A cover is needed for the drive-end bearing of a servo motor, 2,000 a year, to clamp the bearing's outer ring and keep grease in and dirt out where a 55 mm shaft passes at up to 6,000 rpm. It seats on an iron shield with a 100 mm bore; from that seat the bearing's face lies 4 mm deeper, a circlip turning with the shaft sweeps 67 mm across up to the level of the seat, and an O-ring groove 3.4 mm wide runs in the seat at 66 mm radius. Three M5 screws at 59.5 mm radius, 120 degrees apart, reach a threaded ring that presses on the bearing from behind and stands 0.4 mm clear of the shield, whose bore has a K6 fit and no shoulder, and the heaviest axial load is 650 N, from the rotor's weight when the motor is stood on end and a spring that pushes it forward. The motor is to be IP65. In front of the seat there are 12 mm to the motor's mounting face, and the shaft keeps its 55 mm over 11 of them.

Everything here is round, so the cover is turned from a C45 disc, with its six holes countersunk in a jig and a phosphate coat.

A flange 138 mm across and 5 mm thick covers the O-ring groove. Behind it a spigot of 99.94 mm enters the bore and reaches 4 mm to the bearing's outer ring, so the screws clamp the ring. The axial load of 650 N is small beside their pull, but that pull only holds cover, bearing and threaded ring together. A K6 fit may be loose, so with these screws alone the load could push all three forward, lift the cover up to 0.4 mm off its seat and ease the O-ring. Three more countersunk screws, M5 x 16, at the same radius and midway between the others, therefore hold the cover to the shield itself. At about 5 kN each they pull with 15 kN, 23 times the load. They are tightened first, and the long ones then draw the bearing up to the spigot. The shield's designer is asked for three M5 threads, 13 mm deep, in the seat. All six screws stand inside the O-ring, so their heads are set in sealing compound to keep water out.

Inside, a recess of 90 mm leaves room for grease and for the circlip, which turns 1 mm behind the web. The shaft hole is 55.6 mm over a length of 1 mm, about 0.3 mm clear all round, and holds the grease back. At 6,000 rpm the shaft's surface runs at 17 m/s, too fast for a common rubber lip, and a gap alone stops splashes and coarse dust, not a water jet, so it would miss IP65. The web is therefore 9 mm thick, in a boss 90 mm across, and holds a 55 x 72 x 8 mm shaft seal with a PTFE lip rated for IP65 and 20 m/s. The boss stands 5 mm out from the flange and ends 2 mm behind the mounting face, so the whole seal lies over the 55 mm shaft.

The seal's lip faces outward, against the water. Its case may be up to 0.3 mm wider than its 8 mm seat is deep. It is therefore pressed in with sealing compound by a tool that stops on the boss and leaves it 0.3 mm proud, so that the 1 mm of web behind it needn't take the press's force. The cover goes on over a tapered sleeve on the shaft end, which spares the lip. The shaft's designer is asked to have the shaft hardened to at least 55 HRC where the lip runs, and ground there without twist to Ra 0.2 to 0.4 µm.

The countersinks are 11.2 mm across, so the heads lie flush.

CAD program (OpenSCAD, mm):

```openscad
/*
Bearing cover.

z = 0 is its flange's outer face and z runs toward the bearing; the seat on the shield is at z = 5.
The boss for the shaft seal stands out to z = -5.
S_... are distances behind the motor's mounting face.
*/

$fn = 96;
eps = 0.01;

CLEAR = 5.5;  // M5
S_COVER = 7;
S_COVER_SEAT = 12;
S_ROLLER = 16;
COVER_R = 69;
COVER_SCREW_R = 59.5;
COVER_SCREWS = [90, 210, 330];
COVER_SINK = 11.2;
SHIELD_SCREWS = [30, 150, 270];  // M5 x 16 into the shield itself; the others reach the threaded ring
LIP_SEAL = [55, 72, 8];  // shaft seal with a PTFE lip: bore, outside, width
BOSS_R = 45;
BOSS_H = 5;
FRONT_BEARING = [55, 100, 21];  // NU211 and 6211

COVER_T = S_COVER_SEAT - S_COVER;
COVER_L = S_ROLLER - S_COVER;
COVER_GAP_R = FRONT_BEARING[0] / 2 + 0.3;
SEAT_R = FRONT_BEARING[1] / 2 - 0.03;
LIP_SEAL_R = LIP_SEAL[1] / 2;
LIP_SEAL_FLOOR = LIP_SEAL[2] - BOSS_H;

// The section (radius, z)
COVER_OUTSIDE = [
    [SEAT_R - 0.5, COVER_L], [SEAT_R, COVER_L - 0.5], [SEAT_R, COVER_T],
    [COVER_R, COVER_T], [COVER_R, 2], [COVER_R - 2, 0],
    [BOSS_R, 0], [BOSS_R, 1 - BOSS_H], [BOSS_R - 1, -BOSS_H]
];
// grease room, gap and the shaft seal's seat with its lead-in
COVER_INSIDE = [
    [45, COVER_L], [45, COVER_T - 1], [COVER_GAP_R, COVER_T - 1], [COVER_GAP_R, LIP_SEAL_FLOOR],
    [LIP_SEAL_R, LIP_SEAL_FLOOR], [LIP_SEAL_R, 1 - BOSS_H], [LIP_SEAL_R + 0.4, -BOSS_H]
];

function reversed(points) = [for (i = [len(points) - 1 : -1 : 0]) points[i]];

// Screw hole with a 90 degree countersink in the flange's outer face
module screw_hole() {
    translate([0, 0, -eps]) {
        cylinder(h = COVER_T + 2 * eps, d = CLEAR);
        cylinder(h = COVER_SINK / 2 - CLEAR / 2 + eps, r1 = COVER_SINK / 2 + eps, r2 = CLEAR / 2);
    }
}

module cover() {
    difference() {
        rotate_extrude($fn = 360)
            polygon(concat(COVER_OUTSIDE, reversed(COVER_INSIDE)));
        for (a = concat(COVER_SCREWS, SHIELD_SCREWS))
            rotate([0, 0, a])
                translate([COVER_SCREW_R, 0, 0])
                    screw_hole();
    }
}

cover();
```
